- Job: hold 24 liquid samples, 10 mL each to the rim, for magnetic bead extraction; single use, 300,000 a year.
- Datum: centre of the footprint, at the resting plane.
- Nest: 128.3 to 128.6 x 86.1 to 86.4 mm. Footprint 127.76 x 85.48 mm, with a flange 2.41 mm high and a ledge of 1.27 mm or more.
- Comb from above: tips at x = ±9, ±27, ±45 and y = ±9, ±27 mm; floors level with each other.
- Another such plate stacks on top, either way round, with 0.5 mm total side play at most.
- Under 50 mm tall and 90 g.
- Loads: 20 N squeeze on the long sides, 300 N sealer on top, and 12.5 kN downward when spun full at 4,000 x g on a flat carrier.
- Sees water, ethanol, bleach, -80 °C, and 121 °C when empty.
- The last drop must be reachable, and corner A1 (-x, +y) recognisable.

Volume at an 18 mm pitch decides the wells: 17.1 mm square mouths with shared 0.9 mm walls give 10.2 mL in a plate 44 mm tall. Each well runs into a round 16.5 mm cup, which carries the spin pressure as a ring, and a 25° cone that drains to one point.

Medical polypropylene takes the liquids and the autoclave. It is injection moulded in one piece, with 0.5° of draft or more and no slides.

The 12.5 kN would put 28 MPa of shear through the 1.2 mm deck alone, so 20 ribs tie the outer wells to the skirt. Between the cups, 38 feet run down and stop 1 mm above the resting plane. The inner ones land on the carrier when the wells sag, yet all let plates nest.

A 0.8 mm recess in the flange drops over the deck below with 0.2 mm clear a side. The rim stands 0.2 mm proud to take the sealer. A 6 mm corner cut above the flange marks A1. Spin strength has little margin and needs testing.

The part in build123d (millimetres):

```python
"""Plate."""

from math import cos, radians, tan
from build123d import *

LENGTH, WIDTH, HEIGHT = 127.76, 85.48, 44
FLANGE_H, FLANGE_R = 2.41, 2
RECESS_L, RECESS_W, RECESS_H = 123.7, 81.4, 0.8  # drops over the deck of the plate below, 0.2 clear a side
BODY_L, BODY_W, BODY_R = 124.7, 82.4, 1.8
KEY = 6  # corner cut that marks A1
WALL = 1.2  # deck and the wall round the wells
SKIRT, INSIDE_R = 1.5, 0.8  # wall at the foot and inside corners of the skirt
EDGE_R, ROOT_R = 0.3, 0.2  # edge of the deck; inside corners of the flange
RIM_H = 0.2  # the sealing rim stands above the deck
DRAFT, SKIRT_DRAFT = 0.5, 1  # the skirt's outside leans more, which brings its foot over the flange's sole
DECK_Z = HEIGHT - RIM_H
CEILING_Z = DECK_Z - WALL
COLUMNS, ROWS, PITCH = 6, 4, 18
MOUTH, MOUTH_R = 17.1, 1.2
CUP_D, CUP_Z = 16.5, 14.5  # bore and height of the cup's top
SHOULDER = 25  # degrees from the upright
DEPTH = 41.9  # rim to the apex of the V
FLOOR_SLOPE, TIP_R, KNUCKLE_R = 25, 3, 3.5  # the knuckle carries the floor in a centrifuge
CUP_WALL = 1  # shoulder, cup and floor
CROSSING_Z = 20.5  # the pocket between four cups ends here in a flat, so that its core pin is blunt
WEB = 8  # long enough to leave 1.3 of mould steel between the cups
FOOT_T, FOOT_Z = 1.5, RECESS_H + RIM_H
FLARE, FLARE_Z = 1.5, 4.5  # the foot widens into the knuckles
DIMPLE_D, DIMPLE_H = 2, 0.6  # sinks the gate mark into the sole of four feet
RIB_TIP, RIB_R = 1, 0.3  # thickness at the toe; radius at the roots and under the deck
RIB_Z = 3  # the lower edge runs out flat into the V floor
TOE, TOE_R = 1.5, 4  # and sweeps down to a toe that stands on the deck of the plate below
GRID_L, GRID_W = COLUMNS * PITCH, ROWS * PITCH
BLOCK_L, BLOCK_W = (size - PITCH + MOUTH + 2 * WALL for size in (GRID_L, GRID_W))
GATES = [(x * GRID_L / 4, y * GRID_W / 4, FOOT_Z) for x in (-1, 1) for y in (-1, 1)]  # each amid six wells
LEAN = tan(radians(DRAFT))


def body_outline(inset, radius):
    """Plan of the skirt at the flange, with the A1 corner cut off."""
    with BuildSketch() as outline:
        Rectangle(BODY_L, BODY_W)
        chamfer(outline.vertices().group_by(Axis.X)[0].sort_by(Axis.Y)[-1], KEY)
        if inset:
            offset(amount=-inset, kind=Kind.INTERSECTION)
        fillet(outline.vertices(), radius)
    return outline.sketch


def cup(wall):
    """Floor, cup and shoulder of one well: the inside, or with a wall the outside."""
    slope, flare = tan(radians(FLOOR_SLOPE)), tan(radians(SHOULDER))
    apex_z = HEIGHT - DEPTH - wall / cos(radians(FLOOR_SLOPE))
    top_r, top_z = CUP_D / 2 + wall, CUP_Z - wall * tan(radians(SHOULDER / 2))
    foot_z = apex_z + top_r * slope
    foot_r = top_r - (top_z - foot_z) * LEAN
    wide_r = 0.8 * PITCH
    wide_z = top_z + (wide_r - top_r) / flare
    half = [(foot_r, foot_z), (top_r, top_z), (wide_r, wide_z), (wide_r, HEIGHT)]
    with BuildPart() as form:
        with BuildSketch(Plane.XZ) as section:
            Polygon((0, apex_z), *half, *[(-r, z) for r, z in reversed(half)], align=None)
            fillet(section.vertices().group_by(Axis.Y)[0], TIP_R + wall)
            fillet([v for v in section.vertices() if abs(v.Y - foot_z) < 0.01], KNUCKLE_R + wall)
            split(bisect_by=Plane.YZ)
        revolve(axis=Axis.Z)
    return form.part


def well():
    """The room in one well: 10 mL nominal, 10.2 to the rim. The working fill, to carry, seal or freeze, is 9 mL."""
    with BuildPart() as room:
        with BuildSketch(Plane.XY.offset(HEIGHT)):
            RectangleRounded(MOUTH, MOUTH, MOUTH_R)
        extrude(amount=-HEIGHT, taper=DRAFT)
        add(cup(0), mode=Mode.INTERSECT)
    return room.part


def web():
    """The web between two cups, lying along X, with its foot."""
    sole = FOOT_T / 2
    half = [(sole, FOOT_Z), (sole + (FLARE_Z - FOOT_Z) * LEAN, FLARE_Z),
            (sole + FLARE, FLARE_Z + FLARE), (sole + FLARE, CROSSING_Z)]
    with BuildPart() as form:
        with BuildSketch(Plane.YZ):
            Polygon(*half, *[(-y, z) for y, z in reversed(half)], align=None)
        extrude(amount=WEB, both=True)
        with BuildSketch(Plane.XY.offset(CROSSING_Z)):
            Rectangle(WEB + 2 * (CROSSING_Z - FOOT_Z) * LEAN, PITCH)
        extrude(amount=-CROSSING_Z, taper=DRAFT, mode=Mode.INTERSECT)
    return form.part


def well_block():
    """The outside of all wells: one rectangular block above, 24 cups and 38 feet below."""
    outside, tie = cup(CUP_WALL), web()
    with BuildPart() as block:
        with GridLocations(PITCH, PITCH, COLUMNS, ROWS):
            add(outside)
        with GridLocations(PITCH, PITCH, COLUMNS, ROWS - 1):
            add(tie)
        with GridLocations(PITCH, PITCH, COLUMNS - 1, ROWS):
            add(tie, rotation=(0, 0, 90))
        with BuildSketch(Plane.XY.offset(CROSSING_Z)):
            Rectangle(GRID_L - PITCH, GRID_W - PITCH)
        extrude(amount=HEIGHT - CROSSING_Z)
        with BuildSketch(Plane.XY.offset(HEIGHT)):
            RectangleRounded(BLOCK_L, BLOCK_W, WALL)
        extrude(amount=-HEIGHT, taper=DRAFT, mode=Mode.INTERSECT)
    return block.part


def rib(grid, body):
    """One rib along +X, from the floor and wall of an outer well into the skirt."""
    start, end = (grid - PITCH) / 2, body / 2 - WALL
    toe = body / 2 - SKIRT - TOE
    bend = (toe - (RIB_Z - RECESS_H), RIB_Z)
    top = CEILING_Z + RIB_R
    root = RIB_TIP + 2 * (top - RECESS_H) * LEAN
    with BuildPart() as form:
        with BuildSketch(Plane.YZ):
            Polygon((-RIB_TIP / 2, RECESS_H), (RIB_TIP / 2, RECESS_H),
                    (root / 2, top), (-root / 2, top), align=None)
        extrude(amount=end)
        with BuildSketch(Plane.XZ) as side:
            Polygon((start, top), (start, RIB_Z), bend, (toe, RECESS_H),
                    (end, RECESS_H), (end, top), align=None)
            fillet(side.vertices().sort_by_distance(bend)[0], TOE_R)
        extrude(amount=root, both=True, mode=Mode.INTERSECT)
    return form.part


def rib_ring():
    """A rib on each row and column, at both ends."""
    end_rib, side_rib = rib(GRID_L, BODY_L), rib(GRID_W, BODY_W)
    with BuildPart() as ring:
        for turn in (0, 180):
            with GridLocations(0, PITCH, 1, ROWS):
                add(end_rib, rotation=(0, 0, turn))
            with GridLocations(PITCH, 0, COLUMNS, 1):
                add(side_rib, rotation=(0, 0, turn + 90))
    return ring.part


def level(builder, z):
    """The flat face at that height."""
    return builder.faces().filter_by(Plane.XY).sort_by(lambda face: abs(face.center().Z - z))[0]


block, ribs, room = well_block(), rib_ring(), well()
skirt, hollow = body_outline(0, BODY_R), body_outline(SKIRT, INSIDE_R)
with BuildPart() as plate:
    # Flange, skirt and deck
    with BuildSketch():
        RectangleRounded(LENGTH, WIDTH, FLANGE_R)
    extrude(amount=FLANGE_H, taper=DRAFT)
    with BuildSketch(Plane.XY.offset(FLANGE_H)):
        add(skirt)
    extrude(amount=DECK_Z - FLANGE_H, taper=SKIRT_DRAFT)
    fillet(plate.edges().group_by(Axis.Z)[-1], EDGE_R)
    fillet(level(plate, FLANGE_H).inner_wires()[0].edges(), ROOT_R)
    # Open base, and the stacking recess that cores out the flange
    with BuildSketch():
        RectangleRounded(RECESS_L, RECESS_W, INSIDE_R)
    extrude(amount=RECESS_H, taper=DRAFT, mode=Mode.SUBTRACT)
    fillet(level(plate, RECESS_H).edges(), ROOT_R)
    with BuildSketch():
        add(hollow)
    extrude(amount=CEILING_Z, taper=DRAFT, mode=Mode.SUBTRACT)
    # Wells and ribs, with rounded roots
    add(block)
    add(ribs)
    roots = plate.edges(Select.NEW).filter_by_position(Axis.Z, FOOT_Z, CEILING_Z - RIB_R)
    ceiling = plate.edges().filter_by(lambda edge: abs(edge.center().Z - CEILING_Z) < 0.01)
    fillet(roots + ceiling, RIB_R)
    with GridLocations(PITCH, PITCH, COLUMNS, ROWS):
        add(room, mode=Mode.SUBTRACT)
    with Locations(GATES):
        Cone(DIMPLE_D / 2, 0, DIMPLE_H, align=(Align.CENTER, Align.CENTER, Align.MIN), mode=Mode.SUBTRACT)

result = plate.part
```
